On each end face of a servo motor's stator core, this part carries the turns of twelve coils over the steel and keeps them in place while a needle winds them. The core has twelve teeth 12 mm wide, its slots reach a radius of 54.5 mm, and each coil lies between radii of 39.6 and 54.1 mm, standing 6.5 mm high over its support in 0.95 mm wire. Leads pass outside a radius of 57 mm, and the nearest metal over the coils is 12 mm from the core's face. It works at about 115 °C; 24,000 a year.

Twelve separate caps would each need placing, so one moulded ring with twelve fingers covers the whole end of the core. Glass-filled, flame-retardant PBT takes the heat and the pull of the wire.

- Each finger is 12 mm wide, like its tooth, and 2.6 mm thick. Its upper edges have a 1 mm radius, so the enamelled wire turns over a curve and not a corner.
- Cheeks 1.6 mm thick stand at both ends of the coil, 14.5 mm apart. They rise 9.5 mm from the core, 0.4 mm above the coil's top and 2.5 mm short of the metal over the coils.
- The ring that joins the fingers starts at the slots' back and ends at 113.6 mm diameter, inside the way of the leads.
- The underside is flat and everything else rises from it, so a plain two-part mould does without slides.
- The fingers end 56.45 mm from the axis, just past the corners of the ring's twelve-sided opening at 56.42 mm. Fingers that ended at 56.2 mm would each leave a three-cornered hole, 0.22 mm deep and 1.7 mm wide, and the steel to form it would be too thin to last. The fingers' own corners lie at 56.77 mm, still within the ring's edge at 56.8 mm.

The part in build123d (millimetres):

```python
"""Insulator. A ring with a finger on each tooth; the core's end face is z = 0."""

from build123d import *

TEETH = 12
TOOTH_W = 12
SLOT_TO = 54.5
CAP_T, CAP_R, CAP_D, CHEEK_W, CHEEK_T, CHEEK_H = 2.6, 1, 113.6, 9.5, 1.6, 9.5  # the insulator on each end of the core
COIL_FROM = 39.6
COIL_TO = 54.1


def outline(points, plane=Plane.XY):
    """A face through the points; a third number rounds that corner."""
    with BuildSketch(plane) as face:
        with BuildLine():
            Polyline(*[p[:2] for p in points], close=True)
        make_face()
        for x, y, r in (p for p in points if len(p) > 2):
            fillet(face.vertices().sort_by_distance((x, y, 0))[0], r)
    return face.sketch


HALF_PITCH = 180 / TEETH


def mirrored(half):
    """An outline from its right half."""
    return [*half, *[(-x, *rest) for x, *rest in half[::-1]]]


cheeks = (COIL_FROM - CHEEK_T / 2, COIL_TO + CHEEK_T / 2)
with BuildPart() as tooth:
    section = mirrored([(TOOTH_W / 2, 0), (TOOTH_W / 2, CAP_T, CAP_R)])
    extrude(outline(section, Plane.XZ.offset(CHEEK_T - COIL_FROM)), amount=CAP_D / 2 - 0.35 - COIL_FROM + CHEEK_T, dir=(0, 1, 0))  # just past the corners of the ring's opening
    with BuildSketch(Plane.XY.offset(CAP_T)):  # cheeks that hold the coil's end
        with Locations([(0, y) for y in cheeks]):
            Rectangle(CHEEK_W, CHEEK_T)
    extrude(amount=CHEEK_H - CAP_T, taper=1.5)
with BuildPart() as insulator:
    with BuildSketch():
        Circle(CAP_D / 2)
        RegularPolygon(SLOT_TO, TEETH, major_radius=False, rotation=HALF_PITCH, mode=Mode.SUBTRACT)
    extrude(amount=CAP_T)
    with PolarLocations(0, TEETH, HALF_PITCH):
        add(tooth.part)

result = insulator.part
```
